The cover closes the body end of a car's air spring. Levels are in mm from the seat plate's outer face; angles start at the air port and run anticlockwise, seen from the partition.

- Rubber pad: floor at level 6, bore 91.4, nubs at level 9.5.
- Corded sleeve, 2.4 thick, under a steel ring closed to 110 bore, levels 30 to 44.
- Steel support ring behind it, 96.4 outside, levels 25.5 to 48.
- PA6-GF30 partition: groove from 95 to 105 diameter, floor at level 52. A 14 mm cup, 32 off axis at 0°, takes the line's air onward.
- Valve: 32 diameter, levels 21 to 33, then 28; inserted from the body side with a DIN 472 circlip. Its 4 mm lead leaves at 108°.
- Port: M8 x 1, ISO 6149, level 19, face 57.5 off axis.
- Bracket: 3 thick, under the flange at levels 18.5 to 21.5, bore 93.4, open 17 wide at the port. Two 5.8 rivets hold it, 66.5 off axis, at ±55°.
- 25 bar, -40 to 80 °C; 30,000 a year.

So many interfaces in one pressure part call for a moulding. I use PA6-GF30, the partition's own plastic, so that the two can be hot-gas welded. The rim is a 3 mm tongue with 1.2 mm to melt. The riser, 32 mm off axis, ends level with it, so both weld together. Tongues that ended at the groove's floor, level 52, would leave nothing to melt, so both are moulded plain, up to level 53.2. Welding brings them down to level 52 and upsets the melt into a bead on each side.

Side slides form the crimp seat: a 106 mm root with four ribs 0.6 mm high. Under the 110 mm ring the rubber keeps 2.0 mm in the grooves and 1.4 mm on the ribs. A ledge at level 25.5 carries the support ring.

The floor is 4 mm thick. Ten 3 mm ribs stiffen it, sloping from the valve's boss at level 36 down to level 25, just below the ledge, so the ring's expander clears them.

The valve's bore, its circlip groove and the groove for the pad's nubs are turned, and the port is tapped. Air at 25 bar pushes the valve out with 2.5 × 804 = 2.0 kN, about 23 MPa on the groove's 0.85 mm shoulder.

The part in FreeCAD (millimetres):

```python
"""Cover. Z is the level. The port points to -Y; LEAD_TURN counts from +X, so its 18 degrees are 108 from the port."""

import math
import FreeCAD as App
import Part
from FreeCAD import Vector

DRAFT = 1
NUB_Z = 9.5
NUB_D = 3
FOOT_GROOVE_R = 45.5
FLANGE_R = 56.5
FLANGE_Z = 21.5
SHOULDER_Z = 25.5
EAR_AT, EAR_TURN, EAR_R, EAR_ROOT, EAR_HOLE = 66.5, 55, 5.8, 21, 6.2
WALL, FOOT_R, FOOT_Z, COVER_RIM_R, COVER_TOP = 4, 46.5, 6, 51.5, 52
BOSS_TOP = 36
MOUTH_R = 17
RIBS = 10
FLOOR_RIB_T, FLOOR_RIB_KNEE, FLOOR_RIB_Z = 3, 35, SHOULDER_Z - 0.5  # the floor's ribs slope down from the boss's top, then run level, clear of the support ring's expander
LEAD_TURN = 18
TUNNEL_W = 5
TUNNEL_H = 8
PORT_Z = 19
PORT_FACE = 57.5
PORT_BOSS = 13
PORT_D = 8
PORT_PITCH = 1
THREAD_L = 18
PORT_CORE, TAP_L, CORE_L, PORT_L = PORT_D - PORT_PITCH, THREAD_L + 2, THREAD_L + 11, THREAD_L + 14.5
GLAND_D = 9.1
GLAND_L = 1.6
GLAND_SLOPE = 12
RISER_R, RISER_BORE, RISER = 6, 3, Vector(0, CORE_L - PORT_CORE / 2 - PORT_FACE, 0)  # leads the port's air up to the partition's cup
COVER_RING_R = 57
COVER_RING_Z = 30
COVER_RING_W = 14
PLY = 2.4
RING_T = 2
SQUEEZE = 0.7
RIB_H = 0.6
BEAD_H = 0.8
COVER_SUPPORT_R = 48.2
TONGUE = 3
MELT = 1.2
LAP = 3
VALVE_Z = 21
VALVE_D = 32
VALVE_FLANGE = 12
COIL_D = 28
END_PLAY = 0.2
LEAD_IN = 2
INTERNAL_CIRCLIP_GROOVE = 33.7  # groove diameter
GROOVE_D, GROOVE_W = INTERNAL_CIRCLIP_GROOVE, 1.3
EARS = [(EAR_AT * math.sin(math.radians(turn)), -EAR_AT * math.cos(math.radians(turn))) for turn in (-EAR_TURN, EAR_TURN)]


def outline(profile):
    """A closed profile in XZ. A corner's third number is its radius; the first corner is sharp."""
    points = [Vector(corner[0], 0, corner[1]) for corner in profile]
    edges = []
    last = points[0]
    for i in range(1, len(profile)):
        p = points[i]
        if len(profile[i]) == 2:
            edges.append(Part.LineSegment(last, p).toShape())
            last = p
            continue
        r = profile[i][2]
        u = (points[i - 1] - p).normalize()
        v = (points[(i + 1) % len(points)] - p).normalize()
        half = u.getAngle(v) / 2
        start, end = p + u * (r / math.tan(half)), p + v * (r / math.tan(half))
        middle = p + (u + v).normalize() * (r / math.sin(half) - r)
        edges.append(Part.LineSegment(last, start).toShape())
        edges.append(Part.Arc(start, middle, end).toShape())
        last = end
    edges.append(Part.LineSegment(last, points[0]).toShape())
    return Part.Face(Part.Wire(edges))


def turned(profile, start=0):
    """A profile turned fully about Z, from a starting angle."""
    return about_z(outline(profile).revolve(Vector(0, 0, 0), Vector(0, 0, 1), 360), start)


def bar(start, end, width, level, height, draft=DRAFT):
    """A bar along X that stands on a level and narrows upward."""
    top = width / 2 - height * math.tan(math.radians(draft))
    section = [(-width / 2, level), (width / 2, level), (top, level + height), (-top, level + height), (-width / 2, level)]
    face = Part.Face(Part.makePolygon([Vector(start, y, z) for y, z in section]))
    return face.extrude(Vector(end - start, 0, 0))


def about_z(body, degrees):
    return body.rotated(Vector(0, 0, 0), Vector(0, 0, 1), degrees)


def crimp_seat(ring_r, z, width):
    """The root radius of a crimp seat, and its four rounded ribs, which fill half of their pitch; the grooves too squeeze the sleeve."""
    root, pitch = ring_r - RING_T - (PLY - SQUEEZE) - RIB_H / 2, width / 4
    rib = [(0, 0.1), (RIB_H, 0.4), (RIB_H, 0.6), (0, 0.9)]
    return root, [(root + r, z + (k + f) * pitch, 0.3) for k in range(4) for r, f in rib]


def weld_tongue(r, level):
    """From its root on the outside, over its face, to its root on the inside. Drawn as moulded, longer by its melt; welding brings it down to the level."""
    inner, root = r - TONGUE, level - LAP - 0.5
    return [(r, root), (r - 0.05, level + MELT), (inner + 0.05, level + MELT), (inner, root)]


def ear(level, less=0):
    """An ear in plan, widening into the ring that carries it."""
    root = EAR_ROOT / 2 - less
    x = EAR_AT + (EAR_R - less) * math.cos(math.radians(75))
    y = (EAR_R - less) * math.sin(math.radians(75))
    a, b = Vector(x, y, level), Vector(FOOT_R + 2, root, level)
    c, d = Vector(FOOT_R + 2, -root, level), Vector(x, -y, level)
    return Part.Wire([
        Part.LineSegment(a, b).toShape(),
        Part.LineSegment(b, c).toShape(),
        Part.LineSegment(c, d).toShape(),
        Part.Arc(d, Vector(EAR_AT + EAR_R - less, 0, level), a).toShape(),
    ])


def port_bore():
    floor = GLAND_D / 2 - GLAND_L * math.tan(math.radians(GLAND_SLOPE))
    return (
        turned([(0, 0), (GLAND_D / 2, 0), (floor, GLAND_L), (PORT_CORE / 2, GLAND_L + floor - PORT_CORE / 2), (PORT_CORE / 2, CORE_L), (0, CORE_L)])
        .fuse(Part.makeCylinder(PORT_D / 2, TAP_L))
        .removeSplitter()
        .rotated(Vector(0, 0, 0), Vector(1, 0, 0), -90)
        .translated(Vector(0, -PORT_FACE, PORT_Z))
    )


root, ribs = crimp_seat(COVER_RING_R, COVER_RING_Z, COVER_RING_W)
bore, floor, seat, ring_top = VALVE_D / 2, FOOT_Z + WALL, VALVE_Z + VALVE_FLANGE + END_PLAY, COVER_RING_Z + COVER_RING_W
tongue = weld_tongue(COVER_RIM_R, COVER_TOP)
bead = [(root, ring_top + 0.5), (root + BEAD_H, ring_top + 1.5, 0.5), (root + BEAD_H, tongue[0][1], 0.5)]
floor_rib = (
    outline([(bore, floor - 1), (FOOT_R, floor - 1), (FOOT_R, FLOOR_RIB_Z), (FLOOR_RIB_KNEE, FLOOR_RIB_Z, 20), (bore, BOSS_TOP)])
    .translated(Vector(0, -FLOOR_RIB_T, 0))
    .extrude(Vector(0, 2 * FLOOR_RIB_T, 0))
    .common(bar(bore + 2, FOOT_R - 2, FLOOR_RIB_T, floor - 1, BOSS_TOP - floor, DRAFT / 2))
)

cover = turned([(COIL_D / 2 + 0.3, FOOT_Z), (FOOT_R - 0.15, FOOT_Z, 1.5), (FOOT_R, FLANGE_Z), (FLANGE_R - 0.05, FLANGE_Z), (FLANGE_R, SHOULDER_Z),
                (root, SHOULDER_Z), *ribs, *bead, *tongue, (COVER_SUPPORT_R, SHOULDER_Z, 0.3), (FOOT_R - WALL, SHOULDER_Z, 2), (FOOT_R - WALL - 0.3, floor, 2),
                (bore + WALL + 0.2, floor, 2), (bore + WALL - 0.2, BOSS_TOP, 2), (COIL_D / 2 + 0.3, BOSS_TOP)], -90)
ear_narrowing = (SHOULDER_Z - FLANGE_Z) * math.tan(math.radians(DRAFT))
ear_body = Part.makeLoft([ear(SHOULDER_Z), ear(FLANGE_Z, ear_narrowing)], True)
for side in (-1, 1):
    cover = cover.fuse(about_z(ear_body, side * EAR_TURN - 90))
for x, y in EARS:
    cover = cover.cut(Part.makeCylinder(EAR_HOLE / 2, WALL, Vector(x, y, FLANGE_Z)))

# Floor ribs and the lead's tunnel
for k in range(RIBS):
    cover = cover.fuse(about_z(floor_rib, LEAD_TURN + k * 360 / RIBS))
# the rib that crosses the riser stays out of its bore
cover = cover.cut(Part.makeCylinder(RISER_R - 1, BOSS_TOP, RISER + Vector(0, 0, PORT_Z)))
cover = cover.fuse(about_z(bar(bore + 2, FOOT_R - 2, TUNNEL_W + 6, FOOT_Z + 1, TUNNEL_H + 2), LEAD_TURN))
cover = cover.cut(about_z(bar(0, FOOT_R + 1, TUNNEL_W, FOOT_Z, TUNNEL_H), LEAD_TURN))

# The port's boss hangs from the flange; inside it stands on the floor and is cored from below
boss_top = PORT_BOSS / 2 + 0.1
boss_middle = boss_top - PORT_BOSS / 2 * math.tan(math.radians(DRAFT))
boss_l = PORT_FACE - FOOT_R + 2
# the cylinder's seam lies inside the hanger
port_boss = Part.makeCylinder(PORT_BOSS / 2, boss_l, Vector(0, -PORT_FACE, PORT_Z), Vector(0, 1, 0)).rotated(
    Vector(0, 0, PORT_Z), Vector(0, 1, 0), -45
)
port_hanger = Part.Face(Part.makePolygon([
    Vector(-boss_middle, -PORT_FACE, PORT_Z),
    Vector(boss_middle, -PORT_FACE, PORT_Z),
    Vector(boss_top, -PORT_FACE, PORT_Z + PORT_BOSS / 2),
    Vector(-boss_top, -PORT_FACE, PORT_Z + PORT_BOSS / 2),
    Vector(-boss_middle, -PORT_FACE, PORT_Z),
])).extrude(Vector(0, boss_l, 0))
cover = cover.fuse(port_boss.fuse(port_hanger).removeSplitter())
inner_l = FOOT_R - PORT_FACE + PORT_L - 1
inner_h = SHOULDER_Z - FOOT_Z - 1
# two crossed bars give the inner boss its draft on all four sides
inner_boss = about_z(bar(0, PORT_FACE, PORT_BOSS + 0.2, FOOT_Z + 1, inner_h), -90).common(
    bar(-PORT_BOSS, PORT_BOSS, inner_l, FOOT_Z + 1, inner_h).translated(Vector(0, PORT_L - PORT_FACE + 0.2 - inner_l / 2, 0))
)
cover = cover.fuse(inner_boss)
cover = cover.cut(about_z(bar(PORT_FACE - PORT_L + 3.5, FOOT_R + 1, PORT_BOSS - 7, FOOT_Z, PORT_Z - FOOT_Z - 7), -90))

# The riser ends level with the rim, and is welded with it
cover = cover.fuse(
    turned([(RISER_R + 0.3, PORT_Z), *weld_tongue(RISER_R, COVER_TOP), (RISER_BORE - 0.3, SHOULDER_Z), (RISER_BORE - 0.3, PORT_Z)]).translated(RISER)
)
cover = cover.cut(
    turned([(0, PORT_Z), (RISER_BORE - 0.35, PORT_Z), (RISER_BORE - 0.3, SHOULDER_Z), (0, SHOULDER_Z)]).translated(RISER)
)
cover = cover.cut(port_bore())

# the mouth, the valve's bore, its circlip groove with a lead-in behind, and the pad's groove
cover = cover.cut(
    turned([(0, FOOT_Z), (MOUTH_R + 0.1, FOOT_Z), (MOUTH_R, FOOT_Z + TUNNEL_H), (bore, FOOT_Z + TUNNEL_H + 2.4),
            (bore, VALVE_Z - GROOVE_W), (GROOVE_D / 2, VALVE_Z - GROOVE_W),
            (GROOVE_D / 2, VALVE_Z), (bore, VALVE_Z + LEAD_IN), (bore, seat), (0, seat)], LEAD_TURN)
)
cover = cover.cut(
    turned([(FOOT_GROOVE_R, NUB_Z - NUB_D / 2), (FOOT_R, NUB_Z - NUB_D / 2), (FOOT_R, NUB_Z + NUB_D / 2), (FOOT_GROOVE_R, NUB_Z + NUB_D / 2)], -90)
)

result = cover.removeSplitter()
Part.show(result)
```
